A flat connector plate closes the rear box of a robot's base. Design the seal between them.
1. The seal lies in a rebate round the box's opening. The rebate's outer wall is a rectangle 106 mm wide and 164 mm high with 14.5 mm corner radii, centred 107 mm above the base's underside.
2. The rebate is 1.5 mm deep and 3 mm wide, growing to 4 mm along parts of its top and bottom. Its inner side is open to the box.
3. The plate is only 3 mm thick. It is screwed down until it touches metal outside the rebate, and must not be bent by the seal.
4. The joint must meet IP67 against coolant and oil.
5. The plate is taken off for service, and the seal may then be replaced.
6. Yearly need: 800.

Because the plate stops on metal, the rebate's depth sets the squeeze, however hard the screws are tightened. I use soft NBR, which stands oil, in a 2 mm sheet with an acrylic adhesive film, 0.05 mm thick, on one face. The film takes its thickness from the rebate's depth, so closing the plate presses the rubber to 1.45 mm, by 27.5%.

The band is 2.8 mm wide and follows the rebate with 0.2 mm of play at the outer wall, so it drops in without stretching. A narrow band also keeps the force on the thin plate low. Its section is 5.6 mm², against 4.35 mm² above the film where the rebate is narrowest; the surplus bulges inward, where the rebate is open.

A steel-rule die cuts the closed ring in one stroke, so there is no joint to leak. No screw passes through it, and it needs no holes.

The film sticks the ring to the rebate's floor, and holds it there until the plate is on. The rebate stands upright and has no inner wall, and so soft a band cannot carry its own weight over 164 mm: without the film it sags off its ledge, and the joint then leaks. The floor is wiped free of oil first, and of old film when the seal is replaced.

The part in build123d (millimetres):

```python
"""Connector gasket, lying flat: x runs across the box, y up from the base's underside, z through the sheet."""

import math
from collections import namedtuple
from build123d import *

J2_X, J2_Z = -30, 170
UPPER_L = 440
ELBOW_RISE = 35
DRAFT = math.tan(math.radians(1.1))  # the links part on their middle plane
RIM = 10
GASKET = 1
REBATE_W = 3
REBATE_PLAY = 0.2
PITCH = {3: 0.5, 4: 0.7, 5: 0.8, 6: 1, 8: 1.25, 10: 1, 12: 1}  # M10 and M12 are fine threads
CLEARANCE = {3: 3.4, 4: 4.5, 5: 5.5, 6: 6.6}
Reducer = namedtuple("Reducer",
                     "spline_d ring_d width step cup_d spline_pcd spline_n ring_pcd ring_n screw recess_d oring cord hollow shaft_d input_pcd")
SIZE_17 = Reducer(60, 80, 18.5, 5, 43, 54, 12, 74, 12, 3, 38, 44, 1.5, 9, 25, 17.5)  # open flat type, axis 5; its shaft is the pulley's
GEAR_LID_T = 1
Servo = namedtuple("Servo", "watts frame pcd pilot screw holes flange stator brake encoder shaft_d shaft_l shoulder key end_screw plate socket")
SERVO_750 = Servo(750, 80, 90, 70, 6, 4, 8, 73, 30, 23, 19, 22, 4, 6, 5, 6, 18)  # axis 1
SERVO_400 = Servo(400, 60, 70, 50, 4, 4, 6, 70, 28, 20, 14, 17, 3, 5, 4, 4, 6)  # axis 3
SERVO_200 = Servo(200, 60, 70, 50, 4, 4, 6, 47, 28, 20, 14, 19, 3, 5, 4, 6, 6)  # axis 4
SERVO_100 = Servo(100, 40, 46, 30, 3, 2, 5, 42, 17, 18, 8, 8.5, 1, 2, 3, 3, 6)  # axes 5 and 6
BELT_PITCH = 5
Stage = namedtuple("Stage", "servo motor_teeth teeth belt_l width rise")  # rise: from the motor's face to the middle of the belt
STAGE_1 = Stage(SERVO_750, 34, 34, 290, 12, 18)
STAGE_4 = Stage(SERVO_200, 20, 24, 225, 10, 16)
BOX_Y = 62
BOX_LOW = 16
BOX_TOP = 200
BOX_BEVEL = 14
BOX_OPENING = (50, 29, 185)  # half width, bottom, top
BOX_REBATE_R = 14.5
GAUGE_T = 2
GAUGE_OUTLINE = [(-22.5, -11.5), (-14.5, -11.5), (-14.5, 2.5), (14.5, 2.5), (14.5, -2), (22.5, -2), (22.5, 12.5), (-22.5, 12.5)]
GAUGE_HOLES = [(-10, 7.5), (10, 7.5)]
BOTTOM_D = 208
BOTTOM_OPENING = 186
BOTTOM_PCD = 197
BOTTOM_N = 16
BOTTOM_T = 3
BOTTOM_GASKET_D = 203
MOTOR_1_Z = 145
POSTS = [(x, side * y) for x, y in ((-26, 60), (-56, 50)) for side in (-1, 1)]
PANEL_T, PANEL_HOLES = 3, [(side * y, z) for y, z in ((48, 189), (56, 108), (56, 29), (20, 22)) for side in (-1, 1)]
PLUG_Z = 89
PLUG_CUTOUT = (82, 35)
PLUG_HOLES = (92, 44)
AIR_INLETS, SIGNAL_INLET = [(y, z) for z in (141, 171) for y in (12, 38)], (25, 156)
BOARD_Z = 49
BOARD_HOLES = (82, 24)
CLINCH_D = 4.2
BATTERY_AT = (-20, 152)
BATTERY_EARS = 42
CHEEK_R = 80
SHOULDER_FRONT, SHOULDER_REAR = (-186, 76, -100), (138, 112, -75)
CAP_D = 120
CAP_ROOM_D = 111
HOOD_SEAT = [(J2_X, J2_Z, CHEEK_R), SHOULDER_FRONT, (-56, 35, 22), (56, 35, 22), SHOULDER_REAR]
HOOD_SCREWS = [(-47, 243.5, 103), (-95.5, 207.5, 150), (-101.5, 145, 200), (-81, 80, 180), (-56, 17.5, 270), (0, 17.5, 270), (56, 17.5, 270),
               (62, 87.5, 15), (48, 163, 10), (21, 226, 48)]  # x, z, outward
SLEEVE_1, SLEEVE_4 = (35, 32, 62, 3), (20, 18, 48, 2)  # outside, bore, flange, its thickness
OVAL_TOP, OVAL_LOW, OVAL_HOLLOW = (0, UPPER_L, 63), (24, 275, 56), (-435, 278, -400)
OVAL = [OVAL_LOW, OVAL_TOP, OVAL_HOLLOW]
ARM_SCREWS = [(-53.5, 464, 156), (-44.5, 382.5, 196), (-32, 314, 185), (-12, 238.5, 225), (69.5, 251, 332), (70.5, 328, 6), (62.5, 405, 6),
              (46.5, 475.5, 37)]
MOTOR_3_SLOTS = [(u, side * 38) for u in (-2, -24) for side in (-1, 1)]
TUBE_Y, TUBE_Z, TUBE_EDGE = 53.5, 53, 4  # half sizes of their common section
BELLY_Z = -66
BACK_TILT, BACK_X = 10, 59.5  # the rear cover's seat leans forward, this far from axis 3
BACK_OPENING = (134, 85, -1)  # length, width and middle, down the seat
DOME_SCREWS = [(u, side * 48) for u in (-72, 69) for side in (-1, 1)]
BELLY = (96, 92)
BELLY_T = 4
BELLY_WINDOW = (66, 64)
BELLY_HOLES = (84, 80)
BELLY_REBATE = 5  # the plate bears on metal round a narrow gasket of double thickness
MOTOR_4_X = -28
MOTOR_4_TURN = 8
MOTOR_4_SLOTS = [(-10, 63), (26, 63), (34, 17)]
HUB_R, TAPER_X = 44.5, 123
FORE_BAY_X = (86, 214)
FORE_HOLLOW = (48, -45, -20)
PORT = (58, 46)
PORT_HOLES = (50, 38)
PORT_T = 8
PORT_WINDOW = (42, 28)
AIR_OUTLETS, SIGNAL_OUTLET = [(x, y) for x in (3, 14) for y in (-7, 7)], (-11, 0)
BRACKET_HOLES = [(-5.5, 10), (5.5, 10)]
SHIELD_AT = (4, 10)
SHIELD_HOLES = [(-18, 9.5), (18, 9.5)]
PANEL_THREAD = 12
AIR_THREAD = 5
SLIDE, LONG_SLIDE = (1.5, 1.5), (3.5, 1)  # a motor plate slides toward its pulley and away; the long way, its belt slips on blind
PLATE_1 = [(38, 38), (6, 59), (-42, 69), (-86, 30)]  # half outlines of the motor plates
PLATE_3 = [(32, 27), (6, 44), (-34, 44)]
PLATE_5 = [(21, 21), (8, 35), (-8, 35), (-21, 21)]
PLATE_4 = [(-22, -52), (38, -52), (41, 10), (41, 40), (34, 71), (-18, 71), (-22, 30)]  # y, z in the elbow


def up(z, x=0, y=0):
    return Pos(x, y, z)


def down(z, x=0, y=0):
    return Pos(x, y, z) * Rot(180, 0, 0)


def front(x, y=0, z=0):
    return Pos(x, y, z) * Rot(0, -90, 0)


def rear(x, y=0, z=0):
    return Pos(x, y, z) * Rot(0, 90, 0)


def circle(place, pcd, count, start=None):
    """A bolt circle, by default straddling the place's x axis."""
    start = 180 / count if start is None else start
    return [place * Rot(0, 0, start + 360 * k / count) * Pos(pcd / 2, 0, 0) for k in range(count)]


def spots(place, points):
    return [place * Pos(p[0], p[1], 0) for p in points]


def corners(length, width):
    return [(sx * length / 2, sy * width / 2) for sx, sy in ((1, 1), (-1, 1), (-1, -1), (1, -1))]


def within(place, others):
    """Where other places lie on this one."""
    return [tuple((place.inverse() * other).position)[:2] for other in others]


def mirrored(half):
    return [*half, *((u, -v, *r) for u, v, *r in half[::-1])]


def polar(radius, angle):
    return Vector(radius * math.cos(math.radians(angle)), radius * math.sin(math.radians(angle)))


def rounded(points):
    """Lines through points (u, v) or (u, v, radius of that corner)."""
    edges, last = [], Vector(*points[0][:2])
    for before, corner, after in zip(points, points[1:], points[2:]):
        at, radius = Vector(*corner[:2]), corner[2] if len(corner) > 2 else 0
        back, on = ((Vector(*p[:2]) - at).normalized() for p in (before, after))
        half = math.acos(back.dot(on)) / 2
        leg = radius / math.tan(half)
        edges.append(Edge.make_line(last, at + back * leg))
        if radius:
            edges.append(Edge.make_three_point_arc(at + back * leg, at + (back + on).normalized() * radius * (1 / math.sin(half) - 1), at + on * leg))
        last = at + on * leg
    return [*edges, Edge.make_line(last, Vector(*points[-1][:2]))]


def polygon(points):
    return Face(Wire(rounded([*points, points[0]])))


def section(points):
    """Half a turned piece, from (radius, height) points, to revolve about z."""
    return Plane.XZ * polygon(points)


def turned(points, arc=360):
    return Solid.revolve(section(points), arc, Axis.Z)


def tangents(circles):
    """For each circle of an outline: its centre, its radius, the outward direction where the outline meets it, and how far it turns on it."""
    leave = []
    for (x0, y0, r0), (x1, y1, r1) in zip(circles, [*circles[1:], circles[0]]):
        leave.append(math.degrees(math.atan2(y1 - y0, x1 - x0) - math.acos((r0 - r1) / math.hypot(x1 - x0, y1 - y0))))
    return [(Vector(x, y), r, meet, (out - meet) % 360 if r > 0 else -((meet - out) % 360))
            for (x, y, r), meet, out in zip(circles, [leave[-1], *leave], leave)]


def outline(circles, inset=0):
    """The face that a band round these circles encloses."""
    arcs = [[centre + polar(r - inset, meet + turn * k / 2) for k in range(3)] for centre, r, meet, turn in tangents(circles)]
    return Face(Wire([edge for a, b in zip(arcs, [*arcs[1:], arcs[0]]) for edge in (Edge.make_three_point_arc(*a), Edge.make_line(a[2], b[0]))]))


def oblong(length, width, radius, x=0, y=0):
    """The circles of a rectangle with round corners."""
    return [(x + u, y + v, radius) for u, v in corners(length - 2 * radius, width - 2 * radius)]


class Bore(namedtuple("Bore", "name places d depth lead fit", defaults=[0, False])):
    """A round seat with a flat floor, its mouth at each place; a fit is H7."""

    def solids(self):
        mouth = [(self.d / 2 + self.lead, 0), (self.d / 2, -self.lead)] if self.lead else [(self.d / 2, 0)]
        tool = turned([(0, 0), *mouth, (self.d / 2, -self.depth), (0, -self.depth)])
        return [place * tool for place in self.places]


class Drill(namedtuple("Drill", "name places d depth ream", defaults=[False])):
    """A drilled or reamed hole that ends in the drill's point."""

    def drilled(self):
        return (round(self.d - 0.2, 1), self.depth + 0.6) if self.ream else (self.d, self.depth)

    def solids(self):
        core, deep = self.drilled()
        beyond = [(core / 2, -self.depth), (core / 2, -deep)] if self.ream else []
        tool = turned([(0, 0), (self.d / 2, 0), (self.d / 2, -self.depth), *beyond, (0, -deep - 0.18 * core)])
        return [place * tool for place in self.places]


class Tap(namedtuple("Tap", "name places d depth run_out", defaults=[2])):
    """A tapped hole, drilled run_out pitches deeper than its thread."""

    def drilled(self):
        return round(self.d - PITCH[self.d], 1), self.depth + self.run_out * PITCH[self.d]

    def solids(self):
        core, deep = self.drilled()
        tool = turned([(0, 0), (self.d / 2, 0), (self.d / 2, -self.depth), (core / 2, -self.depth), (core / 2, -deep), (0, -deep - 0.18 * core)])
        return [place * tool for place in self.places]


def cuts(features):
    return [solid for feature in features for solid in feature.solids()]


def pitch_d(teeth):
    return teeth * BELT_PITCH / math.pi


def centres(stage):
    """The distance between a stage's pulleys, from the length of its belt."""
    straight = stage.belt_l - (stage.teeth + stage.motor_teeth) * BELT_PITCH / 2
    return (straight + math.sqrt(straight**2 - 2 * (pitch_d(stage.teeth) - pitch_d(stage.motor_teeth)) ** 2)) / 4


MOTOR_1 = up(MOTOR_1_Z, -centres(STAGE_1)) * Rot(0, 0, 180)
MOTOR_4 = front(MOTOR_4_X, 0, ELBOW_RISE) * Rot(0, 0, 180 - MOTOR_4_TURN) * Pos(centres(STAGE_4), 0, 0) * Rot(0, 0, MOTOR_4_TURN)
MOTOR_5_SLOTS = [(0, -29), (0, 29)]
BACK = Rot(0, 90 - BACK_TILT, 0) * Pos(0, 0, BACK_X)  # the rear cover's seat
BRACKET_1 = down(MOTOR_1_Z, 0, -SLEEVE_1[0] / 2 - 2)
SHIELD = rear(MOTOR_4_X, *SHIELD_AT) * Rot(0, 0, 90)


def box_rebate():
    """Round the box's opening, which its draft makes taller in the middle."""
    y, low, top = BOX_OPENING
    return oblong(2 * (y + REBATE_W), top - low + 2 * (REBATE_W + round(y * DRAFT)), BOX_REBATE_R, 0, (low + top) / 2)


def back_x(z, beyond=0):
    """Where the rear cover's seat lies at a height."""
    tilt = math.radians(BACK_TILT)
    return (BACK_X + beyond) / math.cos(tilt) - z * math.tan(tilt)


def belly_rebate():
    return oblong(*(size + 2 * BELLY_REBATE for size in BELLY_WINDOW), 6 + BELLY_REBATE)


def fore_pocket(hollow=None):
    """The motors' bay in each side of the forearm, or with a hollow the whole belt pocket."""
    half = [(FORE_BAY_X[0] + 6, -29.5, 10), (TAPER_X, -32, 10), (FORE_BAY_X[1] - 10, -32, 10)]
    return [(0, 0, HUB_R - RIM - 1), *mirrored([hollow, *half])] if hollow else mirrored(half)


def fore_rebate():
    """Round a cover's belt room; at the rear it is twice as wide, to pass the seats of the spacer's bolts."""
    return [(x + REBATE_W * (x > TAPER_X), z, r + REBATE_W) for x, z, r in fore_pocket(FORE_HOLLOW)]


Flat = namedtuple("Flat", "outline openings thickness features", defaults=[()])


def discs(d, points):
    return [Pos(p[0], p[1], 0) * Face(Wire.make_circle(d / 2)) for p in points]


def slots(width, points, slide):
    slack, tight = slide
    return [outline([(x - tight, y, width / 2), (x + slack, y, width / 2)]) for x, y in points]


def soft_corners(points, radius):
    """A polygon with every corner rounded."""
    middle = tuple((a + b) / 2 for a, b in zip(points[0], points[-1]))
    return polygon([middle, *((*p, radius) for p in points)])


def motor_plate(servo, shape, bolts, bolt, slide=SLIDE, openings=(), threads=()):
    top = up(servo.plate)
    features = [Bore("motor pilot", [down(0)], servo.pilot, servo.plate + 0.5, 0.3, True),
                Tap("motor threads", circle(down(0), servo.pcd, 4), servo.screw, servo.plate + 2)]
    if threads:
        features.append(Tap("bracket threads", [p * Pos(0, 0, -servo.plate) * Rot(180, 0, 0) for p in spots(top, threads)], 3, servo.plate + 1.5))
    return Flat(soft_corners(shape, 5), [*discs(servo.pilot - 2, [(0, 0)]), *slots(CLEARANCE[bolt], bolts, slide), *openings], servo.plate, features)


def gasket(outside, inside, screws=(), size=4):
    """Screws (u, v, outward) pass through notches in its edge."""
    r = CLEARANCE[size] / 2 + 0.1
    return Flat(outside, [inside, *(Pos(u, v, 0) * Rot(0, 0, out) * outline([(0, 0, r), (15, 0, r)]) for u, v, out in screws)], GASKET)


def narrow_gasket(rebate):
    return Flat(outline(rebate, REBATE_PLAY), [outline(rebate, REBATE_W)], 2 * GASKET)


def outward(points, middle=(0, 0)):
    """Each point with the way to the nearest side."""
    return [(u, v, 90 if v > middle[1] else 270) for u, v in points]


def in_elbow(points):
    return within(MOTOR_4, [front(0, y, z) for y, z in points])


PANEL_OUTLINE = soft_corners([(s * y, z) for s in (1, -1)
                              for y, z in ((BOX_Y, BOX_LOW), (BOX_Y, BOX_TOP - BOX_BEVEL), (BOX_Y - BOX_BEVEL, BOX_TOP))[::s]], 3)
BOTTOM_HOLES = [(*tuple(p.position)[:2], math.degrees(math.atan2(p.position.Y, p.position.X))) for p in circle(up(0), BOTTOM_PCD, BOTTOM_N)]
PLUG_SCREWS = [(u, PLUG_Z + v) for u, v in corners(*PLUG_HOLES)]
BOARD_POSTS = [(u, BOARD_Z + v) for u, v in corners(*BOARD_HOLES)]
BATTERY_SCREWS = [(BATTERY_AT[0] + s * BATTERY_EARS / 2, BATTERY_AT[1]) for s in (-1, 1)]
DOME_SEAT = [(BACK.inverse() * Pos(back_x(z), 0, z)).position.X for z in (ELBOW_RISE + TUBE_Z - 1, BELLY_Z)]
FLAT = {
    "bottom plate": Flat(*discs(BOTTOM_D - 1, [(0, 0)]), discs(CLEARANCE[4], BOTTOM_HOLES), BOTTOM_T),
    "connector plate": Flat(PANEL_OUTLINE,
                            [outline(oblong(*PLUG_CUTOUT, 3, 0, PLUG_Z)), *discs(CLEARANCE[4], PANEL_HOLES),
                             *discs(PANEL_THREAD + 0.3, [*AIR_INLETS, SIGNAL_INLET])], PANEL_T, [
        Drill("holes for standoffs and nuts", spots(up(PANEL_T), BOARD_POSTS + BATTERY_SCREWS + PLUG_SCREWS), CLINCH_D, PANEL_T + 1.5, True)]),
    "zero gauge": Flat(soft_corners(GAUGE_OUTLINE, 1), discs(CLEARANCE[3], GAUGE_HOLES), GAUGE_T),
    "belly plate": Flat(outline(oblong(*BELLY, 6)), discs(CLEARANCE[3], corners(*BELLY_HOLES)), BELLY_T),
    "port plate": Flat(outline(oblong(*PORT, 4)), [], PORT_T,
                       [Drill("screw holes", spots(up(PORT_T), corners(*PORT_HOLES)), CLEARANCE[3], PORT_T + 0.5),
                        Tap("air ports", spots(up(PORT_T), AIR_OUTLETS), AIR_THREAD, PORT_T + 2),
                        Tap("signal port", [up(PORT_T, *SIGNAL_OUTLET)], PANEL_THREAD, PORT_T + 2.5)]),
    "gear lid": Flat(*discs(SIZE_17.ring_d - 0.4, [(0, 0)]), discs(CLEARANCE[3], within(up(0), circle(up(0), SIZE_17.ring_pcd, SIZE_17.ring_n))),
                     GEAR_LID_T),
    "motor plate 1": motor_plate(SERVO_750, mirrored(PLATE_1), within(MOTOR_1, [up(0, x, y) for x, y in POSTS]), 5, LONG_SLIDE,
                                 slots(SLEEVE_1[0] + 2, within(MOTOR_1, [up(0)]), LONG_SLIDE), within(MOTOR_1, spots(BRACKET_1, BRACKET_HOLES))),
    "motor plate 3": motor_plate(SERVO_400, mirrored(PLATE_3), MOTOR_3_SLOTS, 4),
    "motor plate 4": motor_plate(SERVO_200, in_elbow(PLATE_4), in_elbow(MOTOR_4_SLOTS), 4, LONG_SLIDE,
                                 slots(SLEEVE_4[0] + 3, in_elbow([(0, ELBOW_RISE)]), LONG_SLIDE), within(MOTOR_4, spots(SHIELD, SHIELD_HOLES))),
    "wrist motor plate": motor_plate(SERVO_100, mirrored(PLATE_5), MOTOR_5_SLOTS, 4),
    "bottom gasket": gasket(*discs(BOTTOM_GASKET_D - 1.5, [(0, 0)]), *discs(BOTTOM_OPENING, [(0, 0)]), BOTTOM_HOLES),
    "connector gasket": narrow_gasket(box_rebate()),  # the adhesive film under it, 0.05 thick, is not drawn
    "round gasket": gasket(*discs(CAP_D - 1, [(0, 0)]), *discs(CAP_ROOM_D + 1, [(0, 0)])),
    "shoulder gasket": gasket(outline(HOOD_SEAT, 0.5), outline(HOOD_SEAT, RIM + 0.5), HOOD_SCREWS),
    "arm gasket": gasket(outline(OVAL, 0.5), outline(OVAL, RIM + 0.5), ARM_SCREWS),
    "rear gasket": gasket(outline(oblong(DOME_SEAT[1] - DOME_SEAT[0] - 1, 2 * TUBE_Y - 1, TUBE_EDGE, sum(DOME_SEAT) / 2)),
                          outline(oblong(*BACK_OPENING[:2], 8, BACK_OPENING[2])), outward(DOME_SCREWS)),
    "belly gasket": Flat(outline(belly_rebate(), 0.3), [outline(belly_rebate(), BELLY_REBATE - 1)], 2 * GASKET),
    "forearm gasket": narrow_gasket(fore_rebate()),
    "port gasket": gasket(outline(oblong(*PORT, 4)), outline(oblong(*PORT_WINDOW, 4.5)), outward(corners(*PORT_HOLES)), 3),
}
name = "connector gasket"

shape, openings, thickness, features = FLAT[name]
blank, tools = shape.cut(*openings), cuts(features)
with BuildPart() as piece:
    extrude(blank, thickness, dir=(0, 0, 1))
    if tools:
        add(tools, mode=Mode.SUBTRACT)

result = piece.part
```
